An electrical cabinet stands behind a food checkweigher in a wet room. This part is its front, side walls and the two uprights of its rear door frame; a roof and a floor are welded in. 60 a year.

Datum: middle of the lower front edge; x to the operator's right, z up.

- Touch screen at x -53, z 823: body 240 x 180 mm, four M4 studs at 262 x 202 mm
- Three 22 mm panel devices at x 208, z 904, 825 and 732; the lowest has a key on top, 2.8 mm wide, reaching 12.8 mm from its centre
- A 22 mm push button in the right wall, 90 mm behind the front, z 825
- Equipment inside reaches 152.5 mm behind the front face; its 460 mm wide plate goes in from the rear
- Rear door 532 x 981 mm, centred at z 502.5; its seal lands between x ±256.5 and ±268.5

Water must not find a seam at the front, so front, sides and rear lips are one sheet of 1.5 mm stainless 304. The blank is about 0.98 m wide and 1.005 m tall. It is laser-cut with all its openings; the lips are bent first, then the sides.

The shell is 556 mm wide and 1,005 mm high, 12 mm more than the door on every side. At 188 mm deep, it leaves some 35 mm behind the deepest equipment. The 30 mm lips give the seal a flat landing with 8.5 mm to spare inside and 6.5 mm to the bend outside. Between them 496 mm stays open, enough for the 460 mm plate.

The screen's opening is 242 x 182 mm, 1 mm clear all round. The panel devices get 22.5 mm holes, and a notch above the lowest one keeps it from turning.

CAD program (OpenSCAD, mm):

```openscad
// Cabinet shell.

$fn = 96;

THIN = 1.5;
CAB_W = 556;
CAB_D = 188;
CAB_H = 1005;
CAB_LIP = 30;
SCREEN = [-53, 823];
SCREEN_BODY = [240, 180];
SCREEN_STUDS = [262, 202];
STOP = [208, 904];
PORT = [208, 825];
ISOLATOR = [208, 732];
RESET = [90, 825];  // y and z, in the right wall
PANEL_HOLE = 22.5;  // for 22 mm panel devices, IEC 60947-5-1
EPS = 0.01;

module rounded_rect(size, r) {
    offset(r) offset(delta = -r) square(size, center = true);
}

// folded sheet; the inside radius is one thickness
module inside() {
    translate([0, CAB_D / 2])
        rounded_rect([CAB_W - 2 * THIN, CAB_D - 2 * THIN], THIN);
}

module opening() {
    translate([-CAB_W / 2 + CAB_LIP, CAB_D / 2])
        square([CAB_W - 2 * CAB_LIP, CAB_D / 2 + EPS]);
}

module piece() {
    linear_extrude(CAB_H)
        difference() {
            translate([0, CAB_D / 2]) rounded_rect([CAB_W, CAB_D], 2 * THIN);
            inside();
            opening();
        }
}

// cuts a profile, drawn in x and z, through the front wall
module front() {
    translate([0, THIN + EPS, 0])
        rotate([90, 0, 0])
            linear_extrude(THIN + 2 * EPS) children();
}

// cuts a profile, drawn in y and z, through the right wall
module right() {
    translate([CAB_W / 2 - THIN - EPS, 0, 0])
        rotate([90, 0, 90])
            linear_extrude(THIN + 2 * EPS) children();
}

module window() {
    translate(SCREEN)
        rounded_rect([SCREEN_BODY[0] + 2, SCREEN_BODY[1] + 2], 1);
}

module studs() {
    translate(SCREEN)
        for (x = [-1, 1], z = [-1, 1])
            translate([x * SCREEN_STUDS[0] / 2, z * SCREEN_STUDS[1] / 2])
                circle(d = 4.5);
}

module devices() {
    for (p = [STOP, PORT, ISOLATOR])
        translate(p) circle(d = PANEL_HOLE);
}

module reset() {
    translate(RESET) circle(d = PANEL_HOLE);
}

module keyway() {
    translate([ISOLATOR[0], ISOLATOR[1] + PANEL_HOLE / 2])
        square([3.2, 3.6], center = true);
}

difference() {
    piece();
    front() {
        window();
        studs();
        devices();
        keyway();
    }
    right() reset();
}
```
